- Left end wall of a padded chest support. Glue holds two curved shells, 2 mm thick, round its rim, and side foam to its outer face.
- Datum: centre of the steel end plate that carries it; x forward, z up.
- End plate: 36 x 96, flat, M4 threads at z ±38.
- Inside of the shells, as arcs (x,z,radius; minus is hollow) joined by tangents: (-88,17,24) (-12,-51,19) (7,-61,9) (11,76,5) (-68,100,-19) (-111,115,18). No shell covers the front, from the arc at (7,-61) up to the one at (11,76); the end plate stands out 2 mm there.
- From the end plate to the outside of the side cover there are 16 mm, which this part shares with the foam.
- Load: its share of 200 N from a hand leaning on the shells.
- Indoors, under upholstery.
- Quantity: 100 a year.

This wall gives the shells their shape, so its rim has to match their inside exactly and be wide enough for the glue. Plywood 6 mm thick gives the glue a 6 mm face along both shells, and leaves 10 mm for foam and cover.

It is laser cut, which follows the hollow and the small front radii as easily as a straight line and costs no tool.

Only two holes are needed, at z ±38. They are countersunk for M4 from the outer face, so that the foam lies flat over the heads. With the end plate 96 mm high behind them, two screws keep the board from turning or rocking. There are no other openings.

The model, in CadQuery:

```python
"""Left chest board, drawn where it sits in the robot: the end plate's centre is at (543, 238, 758), and y points outward."""

from math import asin, atan2, cos, hypot, sin
import cadquery as cq

SIDES = (1, -1)
CLEAR = {3: 3.4, 4: 4.5, 5: 5.5, 6: 6.6, 8: 9}
COVER = 1
BACKER_T = 6
CHEST = [(455, 775, 33), (531, 707, 28), (550, 697, 18), (554, 834, 14), (475, 858, -10), (432, 873, 27)]
HOOD_FOAM = 6
HOOD_SHELL = 2
YOKE = (546, 758)
YOKE_W = 30
YOKE_HALF = 236
YOKE_END = (36, 96, 4)
YOKE_BOLTS = 76
YOKE_FRONT = YOKE[0] + YOKE_W / 2

# (z, x) of each screw
YOKE_SCREWS = [(YOKE[1] + s * YOKE_BOLTS / 2, YOKE_FRONT - YOKE_END[0] / 2) for s in SIDES]


def straights(circles, inset=0):
    """The straight from each circle of a contour to the next, moved inward by inset."""
    lines = []
    for (u0, v0, r0), (u1, v1, r1) in zip(circles, circles[1:] + circles[:1]):
        way = atan2(v1 - v0, u1 - u0) - asin((r1 - r0) / hypot(u1 - u0, v1 - v0))
        out = cq.Vector(sin(way), -cos(way))
        lines.append((cq.Vector(u0, v0) + out * (r0 - inset), cq.Vector(u1, v1) + out * (r1 - inset)))
    return lines


def contour(plane, circles, inset=0):
    """The closed contour on a workplane: straights joined by tangent arcs."""
    lines = straights(circles, inset)
    start = lines[0][0]
    outline = plane.moveTo(start.x, start.y)
    for (_, b), (following, _) in zip(lines, lines[1:] + lines[:1]):
        outline = outline.lineTo(b.x, b.y).tangentArcPoint((following.x, following.y), relative=False)
    return outline.close()


CHEST_BOARD_IN = YOKE_HALF + YOKE_END[2]
CHEST_WRAP = CHEST_BOARD_IN + BACKER_T

result = (
    contour(cq.Workplane("XZ", origin=(0, CHEST_BOARD_IN, 0)), CHEST, COVER + HOOD_FOAM + HOOD_SHELL)
    .extrude(-BACKER_T)
    .copyWorkplane(cq.Workplane("ZX", origin=(0, CHEST_WRAP, 0)))
    .pushPoints(YOKE_SCREWS)
    .cskHole(CLEAR[4], 2 * 1.12 * 4, 90)
)
```
